Oil vapour condenses in the outlet pot of a vacuum pump, so the pot's wall is water cooled. This part is the lower of two cooling rings.

Datum: the pot's axis, and the top of the plate it stands on.
- Pot: steel tube, 165 outside. The ring is welded to it.
- Water comes down a flat steel riser, 10 radially by 22 along the ring, 7 × 19 inside. It is centred at radius 87.5 and -54°, and its end is at height 52.
- Water leaves by a turned boss, 20 across with a 14 spigot, pointing outward at -93° and height 41.
- The water should pass round nearly the whole pot between the two.
- 450 L/h at up to 4 bar; hoses have 8 mm bore.
- Flat caps will close any open ends.
- Needed: 60 a year.

Inlet and outlet lie only 39° apart, so a complete ring would let water take the short way. I bend an open ring of 338° and leave the gap between the two ports. The water must then go the long way round. The gap is about 34 mm along the centre line, room for both caps and their welds.

The tube is S235, 22 high and 10 deep with a 1.5 wall, bent at 87.5 radius so that its flat inner face lies on the pot. Its top is at height 52, where the riser ends.

The passage is only 7 wide under the riser, so one round hole would be too small. Two holes of 6.5 give 66 mm², more than the hose's 50, and both open inside the riser. A 14 hole in the outer face takes the boss. The holes are drilled in a jig after bending, so they stay round and in place.

CAD program (build123d, mm):

```python
"""Lower band.

The origin is on the pot's axis at the ring's mid-height, 41 above the plate.
The x axis points to the ring's start, which lies at -62 degrees on the pot.
"""

from math import cos, radians, sin
from build123d import *

CHANNEL_W = 10
CHANNEL_H = 22
CHANNEL_T = 1.5
CHANNEL_R = 2
SPIGOT_D = 14
POT_D = 165
BAND_R, BAND_FROM, BAND_ARC, BAND_BOSS = POT_D / 2 + CHANNEL_W / 2, -62, 338, -93
RISER_AT = -54
RISER_HOLE = 6.5
LOW = (Align.CENTER, Align.CENTER, Align.MIN)
CUT = Mode.SUBTRACT


def polar(r, angle, *z):
    return (r * cos(radians(angle)), r * sin(radians(angle)), *z)


def radial(angle, r, z, side=0):
    """A place whose z points outward and whose x points down."""
    return Rot(Z=angle) * Pos(r, side, z) * Rot(Y=90)


RISER_HOLES = [polar(BAND_R, RISER_AT - BAND_FROM + a) for a in (-3, 3)]


def rod(d, z0, z1, mode=Mode.ADD):
    with Locations((0, 0, z0)):
        Cylinder(d / 2, z1 - z0, align=LOW, mode=mode)


def channel(path):
    with BuildPart() as p:
        with BuildSketch(Plane(path @ 0, x_dir=(1, 0, 0), z_dir=path % 0)):
            RectangleRounded(CHANNEL_W, CHANNEL_H, CHANNEL_R)
            RectangleRounded(CHANNEL_W - 2 * CHANNEL_T, CHANNEL_H - 2 * CHANNEL_T, CHANNEL_R - CHANNEL_T, mode=CUT)
        sweep(path=path, is_frenet=True)
    return p.part


riser_side = 1

with BuildPart() as p:
    add(channel(Edge.make_circle(BAND_R, start_angle=0, end_angle=BAND_ARC)))
    with Locations(radial(BAND_BOSS - BAND_FROM, BAND_R, 0)):
        rod(SPIGOT_D, 0, CHANNEL_W, CUT)
    with Locations(*[(x, y, riser_side * CHANNEL_H / 2) for x, y in RISER_HOLES]):
        rod(RISER_HOLE, -3, 3, CUT)

result = p.part
```
